This plate closes the front of a toy robot's torso and carries a loudspeaker and the power button's circuit board. Heights run up from the speaker's axis, depths from the board's front face. The torso's two halves close on the plate from the sides; their opening is 42.2 mm wide and runs from 15.3 below to 36.6 above. Each half has two 2.4 mm pegs pointing inward: one at height 10, 1.2 ahead, ending 16.1 from the middle; one at height 31.3, 5.4 behind, ending 14.7 from the middle. The speaker is 28 mm across, its rim 5.6 ahead. The board is fixed at 15.7 either side, height 19. The button, a shield 24.8 x 16.5 mm, moves through the plate from height 17.7 up. A thumb may push it with 20 N. We need 100,000 a year.

Since the torso halves arrive from the sides, the plate needs no screws of its own. Four ears behind it have 2.6 mm holes that the pegs enter as the halves close, and then it can't come out. A 20 N push reaches the board, its two bosses and the ears: some 7 N on each upper ear, or 2.1 MPa where a 2.4 mm peg bears on a 1.4 mm ear.

I mould it in ABS with a wall of about 2 mm, following the chest's curve and standing 0.8 mm proud. Side pins in the mould form the ear holes. The edge keeps 0.12 mm from the opening, and the button's hole is 0.25 mm larger than the shield all round.

The speaker drops into a ring 1.6 mm deep, which centres it, and its rim is glued to a ledge. Two slots, 14.4 x 1.8 mm, let the sound out. The board's bosses have 1.7 mm pilot holes for tapping screws.

CAD program (build123d, mm):

```python
"""Chest plate. Carries the power button and the speaker; four ears sit on pegs of the torso.

Drawn in its place in the robot, which faces -y: the plane CHEST looks forward and 30 degrees down.
On that plane the speaker's axis lies at height 90, and the board's front face at depth 3.4."""

import math
from build123d import *

WALL = 2  # of shells
FINE_DRAFT = math.tan(math.radians(0.7))  # on ribs, bosses and bores
CORE_DRAFT = math.tan(math.radians(0.55))  # on core pins
S = "smooth"  # marks a point of an outline that the curve runs through without a corner
BIG = dict(d=2.6, long=8, head=4.9, pilot=2.1, clear=2.8, boss=5.2)
SMALL = dict(d=2.2, long=6.5, head=4.2, pilot=1.7, clear=2.4, boss=4.4)
FLANK_X = 29.5
SPINE = [(-66, 111.5), (-67, 99, S), (-63.5, 84, S), (-55, 69, S), (-43, 55.5, S), (-28, 45, S), (-10, 41.2, S), (10, 41, S), (28, 44), (46, 56.5), (44, 108.3),
         (14, 112), (7, 118, S), (-2, 124.5, S), (-12, 132.5)]
FLANK = [(-52, 107.5), (-52.5, 98), (-49.5, 87), (-43.5, 75.5), (-35.5, 65), (-24, 56.5), (-10, 53.5), (5, 53.5), (17, 55.5), (23, 62), (22, 100), (9, 104), (3, 109), (-5, 115), (-16, 122)]
SWELL = [(0, 0), (8, 0.042), (15, 0.12), (21, 0.27), (25.5, 0.5), (28.3, 0.76), (FLANK_X, 1)]
CHEST_LEAN, CHEST_PROUD = 30, 0.8
CHEST_PLATE = [(0, 126.5), (18.5, 125.2), (21, 118), (20.5, 103), (18, 88), (14.5, 75.2), (0, 74.8)]
CHEST_EARS = [(16.4, 100, 4.6), (15, 121.3, -2)]  # x, height, depth of the hole
SHIELD = [(0, 124.2), (8.7, 124.1), (12.4, 120), (1.2, 107.8), (0, 107.7)]
SPEAKER_SLOTS, SPEAKER_AT, SPEAKER_SEAT = (96, 91), 90, 9
SPEAKER_D = 28  # outside diameter
BUTTON_SCREWS = (15.7, 109)
BUTTON_SEAT = 3.4
X = Vector(1, 0, 0)
Z = Vector(0, 0, 1)


def contour(points, plane):
    """A closed outline on a plane: straight from corner to corner, curved through the points marked S."""
    edges, run = [], []
    for point in [*points, points[0]]:
        run.append(plane.from_local_coords(point[:2]))
        if len(point) == 2 and len(run) > 1:
            edges.append(Edge.make_spline(run, parameters=list(range(len(run)))) if len(run) > 2 else Edge.make_line(*run))
            run = run[-1:]
    return Wire(edges)


def inset(points, by):
    """The same outline, further in."""
    pairs = list(zip(points, [*points[1:], points[0]]))
    hand = math.copysign(1, sum(a[0] * b[1] - a[1] * b[0] for a, b in pairs))
    normals = [Vector(a[1] - b[1], b[0] - a[0]).normalized() * hand for a, b in pairs]
    moves = [(m + n) * (by / max(1 + m.dot(n), 0.3)) for m, n in zip([normals[-1], *normals], normals)]
    return [(p[0] + v.X, p[1] + v.Y, *p[2:]) for p, v in zip(points, moves)]


def blend(a, b, share):
    return [(p[0] + (q[0] - p[0]) * share, p[1] + (q[1] - p[1]) * share, *p[2:]) for p, q in zip(a, b)]


def both_sides(half):
    """A whole outline from its half at u >= 0."""
    return [*half, *((-p[0], *p[1:]) for p in reversed(half) if p[0])]


def side(x):
    """The plane at x, with outlines as (y, z)."""
    return Plane.YZ.offset(x)


def prism(points, plane, start, end, draft=0.0):
    """An outline extruded from start to end; with draft it narrows on the way."""
    if not draft:
        return Solid.extrude(Face(contour(points, plane.offset(start))), plane.z_dir * (end - start))
    return Solid.make_loft([contour(points, plane.offset(start)), contour(inset(points, draft * abs(end - start)), plane.offset(end))], True)


def rod(at, way, d, length, draft=0.0):
    """A cylinder of diameter d at its start; with draft it widens on the way."""
    plane = Plane(at, z_dir=way)
    return Solid.make_cone(d / 2, d / 2 + draft * length, length, plane) if draft else Solid.make_cylinder(d / 2, length, plane)


def turned(points, at=(0, 0, 0), way=Z):
    """An outline (radius, height) revolved about an axis."""
    return Plane(at, z_dir=way) * Solid.revolve(Face(contour(points, Plane.XZ)), 360, Axis.Z)


def rib(a, b, plane, top, root, thick=1.1):
    """A rib from a to b, standing along the plane's normal; it thickens toward its root."""
    across = Vector(a[1] - b[1], b[0] - a[0]).normalized() * (thick / 2)
    return prism([(p[0] + k * across.X, p[1] + k * across.Y) for p, k in ((a, 1), (a, -1), (b, -1), (b, 1))], plane, top, root, -FINE_DRAFT)


def screw_boss(at, way, length, screw=BIG):
    """A boss whose free end lies at that point."""
    return rod(at, way, screw["boss"], length, FINE_DRAFT)


def pilot_hole(at, way, length, screw=BIG):
    d = screw["pilot"]
    return turned([(0, -0.2), (d / 2 + 0.3, -0.2), (d / 2 + 0.3, 0), (d / 2 + 0.04, 0.4), (d / 2 + 0.04 - CORE_DRAFT * length, length), (0, length)], at, way)


CHEST = Plane((0, 0, 0), x_dir=X, z_dir=(0, -math.cos(math.radians(CHEST_LEAN)), -math.sin(math.radians(CHEST_LEAN))))


def point(frame, x=0.0, y=0.0, z=0.0):
    return (frame * Pos(x, y, z)).position


def across(frame, y, z):
    """(y, z) of a point of a frame that leans about X."""
    return tuple(point(frame, 0, y, z))[1:]


def trunk(wall=0.0, whole=False):
    """The torso's swelling body, a wall further in, from the middle plane to the left flank or from flank to flank."""
    rise = math.dist(SPINE[6][:2], FLANK[6])
    levels = []
    for k, (x, share) in enumerate(SWELL):
        (x0, s0), (x1, s1) = SWELL[max(k - 1, 0)], SWELL[min(k + 1, len(SWELL) - 1)]
        slope = math.atan2((s1 - s0) * rise, x1 - x0) if k else 0
        levels.append((x - wall * (math.sin(slope) if share < 1 else 1), inset(blend(SPINE, FLANK, share), wall * math.cos(slope))))
    half = Solid.make_loft([contour(points, side(x)) for x, points in levels])
    return half.fuse(half.mirror(Plane.YZ)) if whole else half


def chest_cut(by=0.0):
    return prism(inset(both_sides(CHEST_PLATE), -by), CHEST, -4.4, 25)


def ear_hole(x, high_up, deep, way, d=2.6, long=3):
    return rod((way * (x - 0.5), *across(CHEST.location, high_up, deep)), way * X, d, long)


on = CHEST.location
behind = [on * turned([(SPEAKER_D / 2 - 1.6, SPEAKER_SEAT), (SPEAKER_D / 2 + 0.1, SPEAKER_SEAT), (SPEAKER_D / 2 + 0.15, SPEAKER_SEAT - 1.6), (SPEAKER_D / 2 + 1.1, SPEAKER_SEAT - 1.6),
                       (SPEAKER_D / 2 + 1.3, 18), (SPEAKER_D / 2 - 1.8, 18)], (0, SPEAKER_AT, 0))]
for way in (1, -1):
    behind.append(on * screw_boss((way * BUTTON_SCREWS[0], BUTTON_SCREWS[1], BUTTON_SEAT), Z, 14, SMALL))
    behind += [rib((way * (x + 0.7), high_up - 2.7), (way * (x + 0.7), high_up + 2.7), CHEST, deep - 2.7, 18, 1.4) for x, high_up, deep in CHEST_EARS]
with BuildPart() as plate:
    add(trunk(-CHEST_PROUD, True) & chest_cut())
    add(trunk(WALL - CHEST_PROUD + 0.1, True).cut(*behind), mode=Mode.SUBTRACT)
    add(prism(inset(both_sides(SHIELD), -0.25), CHEST, 0, 20), mode=Mode.SUBTRACT)
    add([prism([(-6.6, w - 0.9), (-7.2, w), (-6.6, w + 0.9), (6.6, w + 0.9), (7.2, w), (6.6, w - 0.9)], CHEST, 10, 20) for w in SPEAKER_SLOTS], mode=Mode.SUBTRACT)
    add([on * pilot_hole((way * BUTTON_SCREWS[0], BUTTON_SCREWS[1], BUTTON_SEAT), Z, 6.4, SMALL) for way in (1, -1)], mode=Mode.SUBTRACT)
    add([ear_hole(*ear, way) for ear in CHEST_EARS for way in (1, -1)], mode=Mode.SUBTRACT)

result = plate.part
```
